- Three per machine, 90 a year, for the bed of a welding positioner.
- Ties a long beam to the cross foot below it, where a cable tray stops a full cross member from passing.
- Datum: the beam's inner face and the foot's top. The beam stands 120 high on the foot, its long edges rounded to 12; the foot is 160 wide, flat over 128.
- The tray's side is 215 mm from the beam's face and must not be touched.
- At the bed's end, a 50 mm square stop post is welded on top, its outer side in line with the beam's face. A carriage can run into it with 4,000 N along the beam, 81 mm above the beam's top.
- Weld spatter and dust.

The stop post sets the load, and the tray sets the length. A square tube of S235, 120 x 120 x 6, sawn to 213, fills the beam's full height and leaves 2 mm to the tray.

The push of 4,000 N tries to rack the tube sideways over the foot. Without any help from the beam, each upright wall takes 2,000 N over a height of 114. That bends it with 2,000 × 57 = 114,000 N mm, or 89 MPa in a wall 213 long and 6 thick. S235 carries that. The post's lever also bends the 6 mm top under it; the weld to the beam props that corner, which is the spot to test. The beam's edge is rounded there, so this weld must fill a groove that widens from 1.6 mm at the underside of the tube's top wall to 12 at its upper face.

The 120 width stays on the foot's flat top, which the long welds need. Both ends are plain square cuts, so the saw does all the work. The end toward the tray stays open.

CAD program (FreeCAD, mm):

```python
"""Right stub. The origin is the middle of the tube; the beam's inner face is at x = 106.5 and the foot's top at z = -60."""

import FreeCAD as App
import Part
from FreeCAD import Vector

BED_W = 760
BEAM_W = 160
BED_GAP = BED_W - 2 * BEAM_W
CROSS, CROSS_WALL, CROSS_R = 120, 6, 10
TRAY_X = -60
TRAY_W = 130
STUB_L = {side: BED_GAP / 2 - side * TRAY_X - TRAY_W / 2 - 2 for side in (-1, 1)}


def rounded_bar(length, w, h, r):
    bar = Part.makeBox(length, w, h, Vector(-length / 2, -w / 2, -h / 2))
    long_edges = [e for e in bar.Edges if abs(e.CenterOfMass.x) < 0.001]
    return bar.makeFillet(r, long_edges)


def tube(length, w, h, wall, r):
    outer = rounded_bar(length, w, h, r)
    inner = rounded_bar(length, w - 2 * wall, h - 2 * wall, r - wall)
    return outer.cut(inner)


length = STUB_L[1]

result = tube(length, CROSS, CROSS, CROSS_WALL, CROSS_R)
Part.show(result)
```
